- Cross member of a pallet vehicle's welded floor frame. Four per vehicle, 160 a year; one pattern should serve all four places.
- It spans between side plates whose inner faces are 1,040 apart. Room in height: 35 to 75 above the floor, with the top at 75.
- Datum: middle of the top face; y along the member, x away from the lift pads.
- Lift pads, 14 thick, meet the side at x = -40 near both ends. Each brings up to about 1.5 kN.
- Held on top with M8 screws: a battery track at (20, ±420); chain idler arms at x = -15 and 17, y = -120, 0 and 120; a motor bridge at (-12, ±71) and (-12, ±141).
- Half of a 135 kg battery rests on top of some of them, over the middle 700 of the length.
- Dry indoor use.

Only 40 mm of height is free, and screws must hold in the top face without anyone reaching underneath. A closed box section does both: 80 x 40 x 4 S235, sawn square to 1,040 and welded between the side plates.

The battery's share, 0.66 kN spread over the middle 700, bends it with 0.66 x (1.04 / 4 - 0.7 / 8) = 0.114 kN m. Even with two holes side by side at mid-span that is about 14 MPa. The lift loads come in only 90 from the side plates, so 1.5 kN at each end bends it with at most 0.135 kN m, or about 16 MPa at the same two holes. A tube under the battery bears both, about 30 MPa, far below the 235 at which S235 yields.

A 4 mm wall is thin for M8 threads, so the top wall gets 11 mm holes for blind rivet nuts. I drill all twelve positions in every tube. Each place in the frame uses only some of them, but there is one drilling jig and any tube fits any of the four places.

The model, in CadQuery:

```python
"""Cross tube. Along Y, with its origin in the middle of the section, 20 below the top face. All four carry the same holes, for the rivet nuts of the battery tracks, the motor bridge and the tension arms."""

import cadquery as cq

FORK_X = 255
SIDE_Y = 520
TUBE_W, TUBE_H, TUBE_WALL, TUBE_OFF = 80, 40, 4, 100
LIFT_MOTOR_Y = 106
BRIDGE_SCREWS = [(x, y) for x in (-88, 88) for y in (-35, 35)]
TENSION_Y = 120
ARM_SCREW_XS = (340, 372)
TRACK_X = 135
TRACK_SCREW_Y = 420
RIVET_NUT = {4: 6, 5: 7, 8: 11}
SIDES = (-1, 1)


def box_section(w, h, wall, length):
    outer = cq.Workplane("XY").box(w, length, h).edges("|Y").fillet(2 * wall)
    inner = cq.Workplane("XY").box(w - 2 * wall, length, h - 2 * wall).edges("|Y").fillet(wall)
    return outer.cut(inner)


top = [(FORK_X - TUBE_OFF - TRACK_X, s * TRACK_SCREW_Y) for s in SIDES]
top += [(x - FORK_X - TUBE_OFF, y) for x in ARM_SCREW_XS for y in (-TENSION_Y, 0, TENSION_Y)]
top += [(x - TUBE_OFF, s * (LIFT_MOTOR_Y + y)) for s in SIDES for x, y in BRIDGE_SCREWS if x > 0]

result = (
    box_section(TUBE_W, TUBE_H, TUBE_WALL, 2 * SIDE_Y)
    .copyWorkplane(cq.Workplane("XY", origin=(0, 0, TUBE_H / 2)))
    .pushPoints(top)
    .hole(RIVET_NUT[8], TUBE_WALL)
)
```
